This part joins a filling machine's table to its rails, round a fixed cover. Datum: the middle of four ball carriages, on their top plane; x is the travel.

- Carriages: x ±33, y ±24, 27 wide, each with four M3 threads, 3.5 deep, on 15 x 20.
- Cover: y ±56.5, top 15 up. Its edges, outside y ±47.5, reach down to 7.7 up; between them its underside is 12.5 up.
- Bed: a side wall at y 38.5 to 49 on each side, its top 1 below the datum.
- Table: underside 17 up, M4 screws at x ±18, y ±63, reaching 7 down.
- Belt fork underneath: two M4 screws from above at x ±11, y -3. Its clamp screws, with 5.5 heads, at x ±4.2, y 4.7 when tight and 3.5 when slack, are worked from above.
- End walls: x ±67 at the ends of travel, met by rubber buffers, 15 across and 10 long, with M4 studs.
- Sensor on the +x wall: 13 wide, 6 deep, at y 0. It needs a 3 mm pin, 3.5 up, standing 14.5 past the saddle; a 4.5 mm hole through the wall lets the pin pass.

Loads: 100 N down, 125 N along x. 120 a year.

Only 7.7 mm is free from the carriages' tops up to the cover's edges, so the saddle is a 7 mm plate that clears them by 0.7 and the bed's walls by 1. At each side a leg rises 1.5 mm outside the cover and carries the table 2 mm above it. I mill it in one piece from 6061, so that carriage seats and leg tops stay parallel.

If one leg takes all 100 N, 29 mm from the nearest carriage screws, the 56 x 7 mm arm sees 6 MPa. The inner corners have 6.5 mm radii.

The plate is 114 mm long, as the walls and buffers demand. Counterbores leave 3 mm under the carriage screws, so an M3 x 6 enters 3 of the 3.5 mm of thread. Two 7 mm holes let a key and the heads of the clamp screws through.

A notch 16 wide and 8 deep passes the sensor even if a buffer is squashed flat. The pin is pressed in at its bottom.

The model, in FreeCAD:

```python
"""Y saddle. z = 0 is the rails' seat, 13 below the brief's datum."""

import math

import FreeCAD as App
import Part
from FreeCAD import Vector

DOWN = Vector(0, 0, -1)
UP = Vector(0, 0, 1)
SIDES = (-1, 1)
PITCH = {3: 0.5, 4: 0.7, 5: 0.8, 6: 1}
CLEARANCE = {3: 3.4, 4: 4.5, 5: 5.5, 6: 6.6}  # ISO 273, medium
COUNTERBORE = {3: 6, 4: 8, 5: 10, 6: 11}
CAP = "ISO4762"
SUNK = "ISO10642"
FLAG_D = 3
DOWEL_PRESS = 0.02
FLAG_SEAT = FLAG_D - DOWEL_PRESS
BUFFER_H = 10
BUFFER_STUD = 8
BREAK = 0.3
LEAD_IN = 0.5


class Guide:
    """A miniature profile rail and its carriage."""

    def __init__(self, top, car_width, along, across):
        self.top = top
        self.car_width = car_width
        self.along = along
        self.across = across


RAIL_12 = Guide(13, 27, 15, 20)


class Screws:
    """Like screws of one joint: where their heads bear, the way they point, and what they clamp before the thread."""

    def __init__(self, kind, d, length, way, grip, seats):
        self.kind = kind
        self.d = d
        self.length = length
        self.way = way
        self.grip = grip
        self.seats = seats

    @property
    def mouths(self):
        return [Vector(point) + self.way * self.grip for point in self.seats]


def grid(a, b):
    return [(i * a, j * b) for i in SIDES for j in SIDES]


def both(half):
    return -half, half


TRAVEL = 300
MODULE_HALF = 217
RAIL_OFFSET = 24
CAR_OFFSET = 33
SADDLE_Z, SADDLE_HALF = (RAIL_12.top, RAIL_12.top + 7), MODULE_HALF - TRAVEL / 2 - BUFFER_H
SADDLE_MID = sum(SADDLE_Z) / 2
ANCHOR_ROOF = 1
WEDGE_DRAW = 1.2
FLAG_L = 30
FLAG_OUT = 14.5
GATE_NOTCH = (16, 8)
GATE_CORNER = 3.2
CARRIAGES = grid(CAR_OFFSET, RAIL_OFFSET)
CAR_SCREWS = Screws(CAP, 3, 6, DOWN, 3, [(x + a, y + b, RAIL_12.top + 3) for x, y in CARRIAGES for a, b in grid(RAIL_12.along / 2, RAIL_12.across / 2)])
ANCHOR_SCREWS = Screws(SUNK, 4, 16, DOWN, SADDLE_Z[1] - SADDLE_Z[0], [(x, -3, SADDLE_Z[1]) for x in both(11)])
CLAMP_SCREWS = Screws(CAP, 3, 20, DOWN, SADDLE_Z[0] - ANCHOR_ROOF, [(x, 4.7, SADDLE_Z[0]) for x in both(4.2)])
CLAMP_WAYS = [(x, y - WEDGE_DRAW / 2) for x, y, z in CLAMP_SCREWS.seats]
BUFFERS = {s: Screws(CAP, 4, BUFFER_STUD, Vector(-s, 0, 0), 0, [(s * SADDLE_HALF, s * RAIL_OFFSET, SADDLE_MID)]) for s in SIDES}
LEG_Y, LEG_HALF, LEG_TOP = (58, 68), 28, 30
TABLE_SCREWS = Screws(CAP, 4, 12, DOWN, 5, [(x, y, LEG_TOP + 5) for x, y in grid(18, sum(LEG_Y) / 2)])


def block(x, y, z):
    """A box between two values on each axis."""
    (x0, x1), (y0, y1), (z0, z1) = sorted(x), sorted(y), sorted(z)
    return Part.makeBox(x1 - x0, y1 - y0, z1 - z0, Vector(x0, y0, z0))


def drill(part, starts, way, d, depth):
    return part.cut([Part.makeCylinder(d / 2, depth, Vector(start), way) for start in starts])


def seat(part, starts, way, d, depth, lead=LEAD_IN, angle=45):
    """A bore that takes a fit, with its lead-in."""
    part = drill(part, starts, way, d, depth)
    height = lead / math.tan(math.radians(angle))
    return part.cut([Part.makeCone(d / 2 + lead, d / 2, height, Vector(start), way) for start in starts])


def clearance_holes(part, screws, counterbore=0):
    """Holes for the shanks, with countersinks, or counterbores that reach so far above the heads' seats."""
    part = drill(part, screws.seats, screws.way, CLEARANCE[screws.d], screws.grip)
    if screws.kind == SUNK:
        part = part.cut([Part.makeCone(1.12 * screws.d, screws.d / 2, 0.62 * screws.d, Vector(point), screws.way) for point in screws.seats])
    elif counterbore:
        part = drill(part, screws.seats, screws.way * -1, COUNTERBORE[screws.d], counterbore)
    return part


def tapped_holes(part, screws):
    """Blind threads: 1.5 pitches past the tip, on a core hole 2 pitches deeper."""
    pitch = PITCH[screws.d]
    depth = screws.length - screws.grip + 1.5 * pitch
    part = drill(part, screws.mouths, screws.way, screws.d, depth)
    return drill(part, screws.mouths, screws.way, screws.d - pitch, depth + 2 * pitch)


def edges_at(part, axis, where):
    """The straight edges along an axis whose middles pass a test."""
    return [edge for edge in part.Edges
            if isinstance(edge.Curve, Part.Line)
            and edge.Curve.Direction.cross(axis).Length < 1e-6
            and where(edge.CenterOfMass)]


def near(a, b):
    return abs(a - b) < 1e-3


def saddle_plate(part, half_width, home):
    """The plate on the four carriages, with the holes for belt anchor, buffers and flag, and a notch that passes the sensor."""
    part = part.fuse(block(both(SADDLE_HALF), both(half_width), SADDLE_Z)).removeSplitter()
    middle = home * SADDLE_HALF
    notch = block((middle - GATE_NOTCH[1], middle + GATE_NOTCH[1]), both(GATE_NOTCH[0] / 2), SADDLE_Z)
    notch = notch.makeFillet(GATE_CORNER, edges_at(notch, UP, lambda c: True))
    part = part.cut(notch)
    part = clearance_holes(part, CAR_SCREWS, 4)
    part = clearance_holes(part, ANCHOR_SCREWS)
    part = drill(part, [(x, y, SADDLE_Z[0]) for x, y in CLAMP_WAYS], UP, 7, SADDLE_Z[1] - SADDLE_Z[0])  # the clamp's screws are reached from above
    for stud in BUFFERS.values():
        part = tapped_holes(part, stud)
    return seat(part, [(home * (SADDLE_HALF - GATE_NOTCH[1]), 0, SADDLE_MID)], Vector(-home, 0, 0), FLAG_SEAT, FLAG_L - FLAG_OUT - GATE_NOTCH[1] + 1, BREAK)


half = RAIL_12.top * 0 + RAIL_OFFSET + RAIL_12.car_width / 2 + 1
saddle = block(both(LEG_HALF), both(LEG_Y[1]), SADDLE_Z)
saddle = saddle_plate(saddle, half, 1)
saddle = saddle.makeFillet(6.5, edges_at(saddle, UP, lambda c: near(abs(c.x), LEG_HALF) and near(abs(c.y), half)))
for s in SIDES:
    saddle = saddle.fuse(block(both(LEG_HALF), [s * y for y in LEG_Y], (SADDLE_Z[1], LEG_TOP)))
saddle = saddle.removeSplitter()
saddle = tapped_holes(saddle, TABLE_SCREWS)

result = saddle
Part.show(result)
```
